Each end of a linear motor's magnet slot needs a part that closes it and props two 33 mm wide steel plates 9.0 mm apart, because a bar supports them along one side only and the magnets pull them together with 730 N in all. From the plates' back edge, M3 screws clamp the stack at 4 and 29.5 mm, 5 mm in from the track's end, and an end plate is held by M2.5 screws at 9 and 24 mm, at mid-height, that reach 4.7 mm in. The magnet row starts 10.5 mm from the track's end, and in a crash the moving blade comes to 10.8 mm from it; 800 a year are needed, for clean-room air.

The open side of the slot has nothing else to hold it, so the spacer spans the full 33 mm and is clamped at both sides. It is 10 mm long and stops 0.5 mm before the magnets start, which leaves the blade its overrun.

I mill it from square S235 bar and grind it to 9.0 mm together with the bar on the closed side, so that both give the same gap. Then it is nickel plated.

The M2.5 threads are 5.5 mm deep with 1 mm of run-out, so they stay blind in the 10 mm length. They and the 3.4 mm clamp holes lie symmetrically about mid-height. The same piece therefore serves the far end when it is turned over, and no second version is needed. The outer front corner has a 2.5 mm radius.

CAD program (CadQuery, mm):

```python
"""End spacer. x = 0 lies 14.5 mm in front of the plates' back edge, y = 0 and z = 0 in the middle of its length and height; the track's end is toward -y."""

import cadquery as cq

UNC_4_40 = 2.85
CORE = {2: 1.6, 2.5: 2.05, UNC_4_40: 2.25, 3: 2.5, 4: 3.3}
CLEAR = {2: 2.4, 2.5: 2.9, 3: 3.4}
RUN_OUT = 1  # drilled beyond a blind thread
TRACK_L, RUN = 320, 300  # RUN: between the two end spacers
BACK, FRONT = -14.5, 18.5
TRACK_W, MID_X = FRONT - BACK, (BACK + FRONT) / 2
SPACER_H = 9
END_L, END_R = (TRACK_L - RUN) / 2, 2.5
END_THREAD = 5.5
STACK_X = BACK + 4
TIE_X = 15
SPACER_COLUMN = 7.5  # the screws' distance from the plate's middle


def tapped(body, plane, points, d, depth):
    """Blind threads."""
    holes = plane.pushPoints(points).circle(d / 2).extrude(-depth)
    cores = plane.pushPoints(points).circle(CORE[d] / 2).extrude(-(depth + RUN_OUT))
    return body.cut(holes).cut(cores)


spacer = (
    cq.Workplane("XY")
    .center(MID_X, 0)
    .box(TRACK_W, END_L, SPACER_H)
    .edges("|Z and >X and <Y")
    .fillet(END_R)
)
spacer = spacer.cut(
    cq.Workplane("XY")
    .pushPoints([(STACK_X, 0), (TIE_X, 0)])
    .circle(CLEAR[3] / 2)
    .extrude(SPACER_H, both=True)
)
spacer = tapped(
    spacer,
    cq.Workplane("XZ", origin=(MID_X, -END_L / 2, 0)),
    [(s * SPACER_COLUMN, 0) for s in (-1, 1)],
    2.5,
    END_THREAD,
)

result = spacer
```
